- Bare circuit board that also serves as the frame of a 17 g quadcopter; it is clamped between two shells. Datum: board centre, nose toward -y; mm.
- Shell edges to follow: flanks are 14 radius arcs, 10.3 from the centre at their deepest; pods of 4.45 radius at (±16, ±16).
- Posts of the lower shell stand 4.67 from each motor axis, with openings of ±43° at the outer tips, where lamps go. A bar that can spring out 0.3 tops each opening, 4.7 from the axis; the board passes it on its way down.
- A 6 diameter motor passes through at each pod with two 0.4 leads on its inner side. Lift: 0.09 N each.
- Screws, 1.2: (±10.8, ±10.8).
- Camera nose: 10.2 wide, back face y -9.
- Wires and pins: cell leads, 1 over the insulation, at (-8.5, ±5.3); 0.5 aerial at (9.6, ±6.1); two rows of five 0.4 square pins, 1.27 pitch, centred (1, 7.9) along x and (-4.5, -4.1) along y.
- 100,000 a year.

The board has to reach every motor, so it is an X of 0.8 mm FR4, routed to the shells' outline.

Each arm narrows to 6.4 mm. Even if the board carried the lift alone from the screws, the section through a screw hole would see 0.09 N x 7.4 mm / 0.54 mm³ = 1.2 MPa.

The motor holes are 6.3 mm, which leaves a 1.3 mm ring round each. A keyhole 1.6 mm wide on the inner side lets the motor go down with its leads attached. Two 0.5 mm holes just inboard take the leads from above. The outer tips reach 4.65 mm from the motor axis, up to the shell's openings, and give the lamps a place. On the way down they pass the bars by 0.05 mm; a tip routed 0.1 mm too long springs its bar by 0.05 mm, of the 0.3 mm that it can give.

The nose notch clears the camera housing by 0.15 mm at its back. Its corners, like the keyhole's, have a 0.5 mm radius for the router. Pins and aerial get 0.7 mm holes, and the cell leads 1 mm, which takes their stripped ends.

The part in build123d (millimetres):

```python
"""Flight board; its underside lies on z = 0, and z points up."""

import math
from build123d import *

MOTOR_XY = 16
ARM = MOTOR_XY * math.sqrt(2)
BOARD_T = 0.8
WAIST = 10.3  # centre to the deepest point of each flank
FLANK_R = 14
STAR_R = 21.5  # the arms end inside the pods
BLEND_R = 1.5
POD_R = 4.45
PAD_BACK_Y = -9
TONGUE_W = 10.2  # beside the nose the two shells meet, in a notch of the board
SCREW_XY = 10.8
SCREW_CLEAR_D = 1.5
MOTOR_HOLE_D = 6.3
TIP_R = 4.65
TIP_ANGLE = 38
NOSE_GAP, ROUTER_R = 0.15, 0.5  # gap behind the camera nose (0.1 more at each side), and radius of the routed corners
KEYHOLE_W, KEYHOLE_REACH = 1.6, 4  # a motor goes through the board only with its leads in this notch
MOTOR_PAD_IN, MOTOR_PAD_PITCH = 5.3, 3.5
CELL_PADS = [(-8.5, 5.3), (-8.5, -5.3)]  # plus and minus
THIN_HOLE_D, PIN_HOLE_D, THICK_HOLE_D = 0.5, 0.7, 1
AERIAL_R = 15.9
AERIAL_ANGLE = 19
AERIAL_BEND_R = 1
PINS = 5
PIN_PITCH = 1.27
HEADERS = [Location((1, 7.9), 0), Location((-4.5, -4.1), 90)]


def pods():
    return PolarLocations(ARM, 4, 45)


def screw_places():
    return GridLocations(2 * SCREW_XY, 2 * SCREW_XY, 2, 2)


def motor_pads():
    """Where the two leads of each motor are soldered: (plus, minus) for the pods in turn, anticlockwise from the rear left."""
    return [[tuple((pod * Pos(-MOTOR_PAD_IN, side * MOTOR_PAD_PITCH / 2)).position)[:2] for side in (1, -1)] for pod in pods().locations]


def flight_board_outline():
    with BuildSketch() as outline:
        Circle(STAR_R)
        with PolarLocations(WAIST + FLANK_R, 4):
            Circle(FLANK_R, mode=Mode.SUBTRACT)
        with pods():
            Circle(POD_R)
        fillet([v for v in outline.vertices() if abs(v.X) > 5 and abs(v.Y) > 5 and math.hypot(v.X, v.Y) < STAR_R], BLEND_R)
        with BuildSketch(mode=Mode.PRIVATE) as tip:
            with BuildLine():
                nose = CenterArc((0, 0), TIP_R, -TIP_ANGLE, 2 * TIP_ANGLE)
                root = Vector(POD_R - 0.3, 0).rotate(Axis.Z, TIP_ANGLE + 16)
                Polyline(nose @ 1, root, (root.X, -root.Y), nose @ 0)
            make_face()
        with pods():
            add(tip.sketch)
        with Locations((0, PAD_BACK_Y + NOSE_GAP)):
            RectangleRounded(TONGUE_W + 2 * NOSE_GAP + 0.2, 6, ROUTER_R, align=(Align.CENTER, Align.MAX), mode=Mode.SUBTRACT)
        with BuildSketch(mode=Mode.PRIVATE) as keyhole:
            Circle(MOTOR_HOLE_D / 2)
            RectangleRounded(KEYHOLE_REACH, KEYHOLE_W, ROUTER_R, align=(Align.MAX, Align.CENTER))
        with pods():
            add(keyhole.sketch, mode=Mode.SUBTRACT)
    return outline.sketch


def header_pins(header):
    return [tuple((header * pin).position)[:2] for pin in GridLocations(PIN_PITCH, 1, PINS, 1).local_locations]


def aerial_feet():
    """The fed end, then the idle one."""
    foot = Vector(-AERIAL_R, AERIAL_BEND_R).rotate(Axis.Z, -AERIAL_ANGLE) + Vector(WAIST + FLANK_R, 0)
    return [(foot.X, -foot.Y), (foot.X, foot.Y)]


with BuildPart() as board:
    extrude(flight_board_outline(), amount=BOARD_T)
    with screw_places():
        Hole(SCREW_CLEAR_D / 2)
    with Locations(*[p for pair in motor_pads() for p in pair]):
        Hole(THIN_HOLE_D / 2)
    with Locations(*[p for header in HEADERS for p in header_pins(header)], *aerial_feet()):
        Hole(PIN_HOLE_D / 2)
    with Locations(*CELL_PADS):
        Hole(THICK_HOLE_D / 2)

result = board.part
```
